The header spans 582 mm between the two posts of a pivoting shower door and holds the upper pivot's bushing, 13 mm from one post and 25 mm behind the frame's front, where the pin can push sideways with 1.4 kN. The same stock, turned over, must also serve as the sill: there it stands on the curb, sends water back to the shower, lets none run out at the front and bears a 1,000 N foot, while the door's lowest edge sweeps past 84 mm above the curb. The frame is 82 mm deep, the bushing needs an 18 mm hole in a face 69 mm from the frame's end, which it nears at 3° toward the shower, and the posts offer 4.5 mm holes at 11 and 54 mm from the front, 64.5 and 62.5 mm from that end; 10,000 headers and as many sills are made a year.

Since header and sill share their stock, one die in aluminium 6063-T6 makes both; only the bushing's hole is mirrored. The piece is sawn to 582 mm, drilled and anodised.

The sill's duty sets the shape. A 3 mm top falls 3° and then steeply to the rear, and a front wall rises to 83 mm as a lip, 1 mm clear of the door's lowest edge. Both walls end in feet 11 mm long. A foot's 1,000 N over 100 mm of length bends the top, which spans 76 mm, with about 127 MPa.

The same 3 mm carries the bushing: 1,400 N on 18 × 3 mm is 26 MPa. Between the feet the section is open, so in the header the upper pin can be reached from above.

Two C-shaped ports with 3.3 mm cores run the whole length, in line with the posts' holes, so 4.2 mm tapping screws need no drilling here.

The model, in CadQuery:

```python
"""Header, drawn upside down, as the sill stands: z = 0 is the frame's end, y = 0 its front and x = 0 the middle between the posts."""

from math import cos, radians, sin, tan
import cadquery as cq

WALL = 1.5
WEB = 3
PORT_WALL = 2
HALF = WALL / 2
EDGE_BEAD_R = 1.2
CORNER_R = 0.4
PORT_D = 3.3
PORT_GAP = 65
DEPTH = 82
OPENING = 582
SILL_FRONT, SILL_H, SILL_CREST, SILL_BACK_H, SILL_FOOT = 4, 83, 62, 54, 11
SILL_TOP, SILL_FALL, SILL_WALL = 69, 3, 2  # height at the pivot; degrees of fall toward the shower and front wall
SILL_PORTS = [(11, 64.5), (54, 62.5)]
PIVOT_IN, PIVOT_Y = 13, 25  # axis, from the pivot post and from the frame's front
SEAT_D = 18


def wall(*points, t=WALL):
    """Extrudes a profile wall with round tips along its centre line."""
    return cq.Workplane("YZ").polyline(points).offset2D(t / 2).extrude(OPENING / 2, both=True)


def beads(*points, r=EDGE_BEAD_R):
    return cq.Workplane("YZ").pushPoints(points).circle(r).extrude(OPENING / 2, both=True)


def screw_port(y, z, d=PORT_D):
    """Extrudes a C-shaped port that opens downward."""
    half_gap = radians(PORT_GAP / 2)
    x, drop = 2 * d * sin(half_gap), 2 * d * cos(half_gap)
    gap = cq.Workplane("YZ").polyline([(0, 0), (-x, -drop), (x, -drop)]).close().extrude(OPENING, both=True)
    return (
        cq.Workplane("YZ")
        .circle(d / 2 + PORT_WALL)
        .circle(d / 2)
        .extrude(OPENING / 2, both=True)
        .cut(gap)
        .translate((0, y, z))
    )


def eased(body):
    """The profile with its sharp corners rounded, as its die needs."""
    shape = body.val()

    def sharp(edge):
        first, second = [face.normalAt(edge.Center()) for face in edge.ancestors(shape, "Face")]
        return first.cross(second).Length > 0.2

    return body.edges("|X").filter(sharp).fillet(CORNER_R)


def sill_profile():
    edge, back = SILL_WALL / 2, DEPTH - HALF
    front = SILL_FRONT + edge
    top = [(y, SILL_TOP - WEB / 2 + (PIVOT_Y - y) * tan(radians(SILL_FALL))) for y in (SILL_FRONT + WEB / 2, SILL_CREST)]
    body = (
        wall((front + SILL_FOOT, edge), (front, edge), (front, SILL_H - edge), t=SILL_WALL)
        .union(wall(*top, (DEPTH - WEB / 2, SILL_BACK_H), t=WEB))
        .union(wall((back, SILL_BACK_H), (back, HALF), (back - SILL_FOOT, HALF)))
        .union(beads((SILL_FRONT, WALL), (SILL_FRONT, SILL_H - WALL)))
    )
    for y, z in SILL_PORTS:
        body = body.union(screw_port(y, z))
    return eased(body)


SEAT_X = OPENING / 2 - PIVOT_IN

seat = (
    cq.Workplane("XY", origin=(SEAT_X, PIVOT_Y, SILL_TOP))
    .circle(SEAT_D / 2)
    .extrude(2 * WEB, both=True)
)

result = sill_profile().cut(seat)
```
